This rod makes a camera follow its servo on a small quadcopter. Datum: x outward from the craft's centre line.

- Camera crank and servo horn: parallel arms 3.5 long on axes 15 apart, both filling x 9.3 to 10.7. Each has a 0.85 hole along x.
- The arms swing together, 45° to each side of plumb.
- Hull: wall at x 12.2 outside the camera crank, reaching back to 4 ahead of the servo's axis. Outside the servo horn the wall stands at x 13 or more. Beside the camera crank another wall ends at x 9.1.
- Servo: a round boss of radius 2.9 about its axis, out to x 8.7; its case ends at x 6.3.
- Assembly: the link is hooked in the camera crank first. The servo then slides outward onto it, and may settle a little inward of its place.
- Load: 6.1 N push or pull at stall.
- No separate clips. 200,000 a year.

A wire with two bends does the whole job: both ends are pins, and the hull's wall keeps them in their holes. The long leg runs at x 11.6, which leaves 0.2 to the wall, so the link can't slide out of the crank.

The wire is 0.8 stainless 304. In the 0.85 holes it turns freely with little slack. The load acts 1.6 beside the long leg, so a stall bends it with 6.1 x 1.6 = 9.8 N·mm, or 195 MPa. A 0.6 wire would see 460 MPa and rattle in the holes.

The legs differ. The front one ends flush with the crank at x 9.3, clear of the wall behind it. The rear one runs on to x 8.0, passing beside the servo's boss, so the horn stays fully on the wire if the servo settles inward.

Both bends have a centreline radius of 0.8.

The part in build123d (millimetres):

```python
"""Tilt link."""

from build123d import *

TILT_Y = 50.5
CRANK_X = 9.3
LINK_D = 0.8
LINK_X = 11.6
LINK_BEND_R = 0.8
LINK_TAIL = 1.3
SERVO_Y = 35.5

length = TILT_Y - SERVO_Y
with BuildPart() as link:
    with BuildLine() as path:
        FilletPolyline((CRANK_X - LINK_TAIL, 0), (LINK_X, 0), (LINK_X, length), (CRANK_X, length), radius=LINK_BEND_R)
    with BuildSketch(Plane.YZ.offset(CRANK_X - LINK_TAIL)):
        Circle(LINK_D / 2)
    sweep(path=path.wire())

result = link.part
```
